A vertical post hangs under the robot's frame and takes the pull of the axle links. It needs a diagonal brace on its front and on its rear.

Take the post's centre line and the underside of the frame as datum. The post is 40 mm square, so its face lies at 20 mm. A horizontal frame member, 40 mm wide, runs across with its middle at 205 mm, its underside on the datum. The brace should meet that underside at 205 mm, and the post's face 185 mm below the datum.

At peak drive torque the links load the brace with up to 3.4 kN along its length, in push or pull. Post and member are welded mild steel, coated after welding. Stones and spray reach the place. We need 400 a year.

Equal legs of 185 mm put the brace at 45°, so both ends get the same mitre and the piece can't be fitted the wrong way up. Its centre line is 185 × √2 = 262 mm long.

I use square tube 30 × 30 × 3 in S235. Its 306 mm² carry 3.4 kN at 11 MPa, so strength doesn't set the size; the joint does. Cut at 45°, a 30 mm tube leaves a footprint 42 mm long, about the width of the member above. A 40 mm tube would leave 57 mm and hang over both edges.

The two mitres face opposite ways, as one end lands on a vertical face and the other on a horizontal one. Two saw cuts finish the piece. It is welded round both ends, which closes the tube, and coated with the frame.

The model, in OpenSCAD:

```openscad
// Strut. Braces a link post against the pull of the links; mitred 45 degrees at both ends.
//
// Drawn along its own centre line, which is z: the post's face cuts it at z = 0, the frame
// member's underside at the far end. Its long side, toward +x, faces outward and down.

$fn = 96;

TUBE = 40;
TUBE_WALL = 3;
TUBE_R = 5;
STRUT = 30;
BOX_MEMBER_X = 205;

STRUT_LENGTH = (BOX_MEMBER_X - TUBE / 2) * sqrt(2);

module rounded_square(size, r) {
    offset(r = r) square(size - 2 * r, center = true);
}

module tube_section(size = TUBE, wall = TUBE_WALL, corner = TUBE_R) {
    difference() {
        rounded_square(size, corner);
        rounded_square(size - 2 * wall, corner - wall);
    }
}

// Side view of the mitred length, x across and z up
module mitres() {
    rotate([90, 0, 0])
        linear_extrude(height = 2 * STRUT, center = true)
            polygon([
                [-STRUT, STRUT],
                [STRUT, -STRUT],
                [STRUT, STRUT_LENGTH + STRUT],
                [-STRUT, STRUT_LENGTH - STRUT]
            ]);
}

module strut() {
    intersection() {
        translate([0, 0, -STRUT])
            linear_extrude(height = STRUT_LENGTH + 2 * STRUT)
                tube_section(STRUT);
        mitres();
    }
}

strut();
```
